A satellite's antenna rods are swung up by small torsion springs. Each spring lies loosely round its hinge pin, and if its coil shifts sideways it loses part of its preload.

- Pin: stainless steel, 1.96 mm in diameter.
- Spring: 0.4 mm wire, 4.0 mm inside diameter, 3.4 mm long. Its coils open when the antenna is stowed.
- Both lie in a fork with a gap of 3.6 mm.
- Spring torque is up to 7.6 N mm, on legs 5 mm long.
- The hinge turns 141 degrees, a few times on the ground and once in orbit, without grease.

Keep the coil centred on the pin, at four hinges a year.

Bare on its pin, the coil could shift by (4.0 − 1.96) / 2 = 1 mm, and its legs push it that way with 7.6 / 5 = 1.5 N. A sleeve between the two takes up that room.

It is 3.6 mm across, which leaves the coil 0.2 mm all round. Since stowing opens the coils, they never grip it, and this gap is enough. The bore is reamed to 2 mm and turns freely on the pin. At 3.4 mm long, the sleeve supports the whole coil and keeps 0.2 mm of play in the fork.

I turn it from free-cutting brass, which runs dry against stainless steel without seizing. The edges are broken by only 0.1 mm, so that the end coils are supported too.

The part in CadQuery (millimetres):

```python
"""Hinge sleeve."""

import cadquery as cq

FORK_W = 3.6
HINGE_D = 2
HINGE_SLEEVE_D, HINGE_SLEEVE_L, HINGE_SLEEVE_EDGE = 3.6, FORK_W - 0.2, 0.1    # keeps the spring's coil centred on the pin
outer = HINGE_SLEEVE_D
bore = HINGE_D
length = HINGE_SLEEVE_L
lead = HINGE_SLEEVE_EDGE

result = (
    cq.Workplane("XY")
    .circle(outer / 2)
    .circle(bore / 2)
    .extrude(length)
    .edges("%CIRCLE")
    .chamfer(lead)
)
```
